The upright slide of a router is moved by a ball screw behind it. This part joins the ball nut to the slide.

Take the screw's axis as datum. The slide's flat back lies 23 in front of it. Behind it, a cover and its screw heads on the carriage leave 24.5 free. To each side, the slide's supports leave 40.

The nut has a 28 body, 40 long, and a 48 flange with flats 40 apart. Six M5 go through the flange on a 38 circle, at 0, 45, 135, 180, 225 and 315 degrees, with 0 and 180 parallel to the slide.

The drive can push with 1,700 N up or down. Fine dust gets everywhere, and the fit must not work loose as the spindle vibrates. Sixty a year are needed, and the slide is screwed on from its front.

Thrust acts 23 from the slide, so it tries to tip the nut: 1,700 × 23 = 39 N m. A block as long as the nut's body, 40, gives the foot enough length to resist that. Its four M5 sit 24 apart along the screw, so each one of the loaded pair sees 39,100 / 24 / 2 = 815 N, or 57 MPa.

The block is 56 wide and ends 22 behind the axis, inside the 24.5 that is free. Its two rear corners are chamfered by 6.

I mill it from 6061-T6 bar. The nut's bore, its flange seat and the foot are cut in one clamping, which keeps the screw parallel to the slide. The foot's threads lie 44 apart, outside the bore, and end 13 deep, short of the flange screws that cross above them.

CAD program (build123d, mm):

```python
"""Z nut housing.

The screw's axis is x = y = 0. As fitted, z runs down from the nut's flange seat, and the foot meets the slide at y = -23.
"""

import math
from build123d import *

PITCH = {2.5: 0.45, 3: 0.5, 4: 0.7, 5: 0.8, 6: 1, 8: 1.25, 16: 2}
CORE = {2.5: 2.05, 3: 2.5, 4: 3.3, 5: 4.2, 6: 5, 8: 6.8}
NUT_D = 28
NUT_L = 40
NUT_PCD = 38
NUT_ANGLES = (0, 45, 135, 180, 225, 315)
NUT_W, NUT_BACK, NUT_SCREWS = 56, 22, (44, 24)
NUT_LOW = 23
X, Y, Z = Vector(1, 0, 0), Vector(0, 1, 0), Vector(0, 0, 1)
HIGH = (Align.CENTER, Align.CENTER, Align.MAX)


def at(point, z=Z, x=None):
    """A place whose z axis points along z."""
    z = Vector(z)
    return Plane(origin=Vector(*point), x_dir=x or (Y if abs(z.X) > 0.9 else X), z_dir=z).location


def facing(out, points):
    return [at(p, out) for p in points]


def row(pitch, count):
    return [pitch * (k - (count - 1) / 2) for k in range(count)]


def four(across, along, x=0, y=0):
    return [(x + a, y + b) for a in row(across, 2) for b in row(along, 2)]


def ring(diameter, angles):
    return [(diameter / 2 * math.cos(math.radians(a)), diameter / 2 * math.sin(math.radians(a))) for a in angles]


def on(z, points):
    return [(x, y, z) for x, y in points]


def drill(out, points, d, depth):
    """Holes into a face that looks along out."""
    with Locations(*facing(out, points)):
        Cylinder(d / 2, depth, align=HIGH, mode=Mode.SUBTRACT)


def tap(out, points, m, depth):
    """Blind tapped holes: the thread, and the drill's run-out beyond it."""
    drill(out, points, m, depth)
    drill(out, points, CORE[m], depth + 2 * PITCH[m])


def lead_in(part, radius, z, size=0.5):
    """Chamfers the round edge of that radius at that height."""
    chamfer([e for e in part.edges().filter_by(GeomType.CIRCLE) if abs(e.radius - radius) < 1e-3 and abs(e.arc_center.Z - z) < 1e-3 and e.bounding_box().size.Z < 1e-3], size)


height = NUT_LOW

with BuildPart() as housing:
    with BuildSketch() as outline:
        with Locations((0, -height)):
            Rectangle(NUT_W, height + NUT_BACK, align=(Align.CENTER, Align.MIN))
        chamfer(outline.vertices().group_by(Axis.Y)[-1], 6)
        Circle(NUT_D / 2, mode=Mode.SUBTRACT)
    extrude(amount=NUT_L)
    lead_in(housing, NUT_D / 2, 0, 0.4)
    tap(-Z, on(0, ring(NUT_PCD, NUT_ANGLES)), 5, 12)
    tap(-Y, [(x, -height, z) for x, z in four(*NUT_SCREWS, 0, NUT_L / 2)], 5, 13)

result = housing.part
```
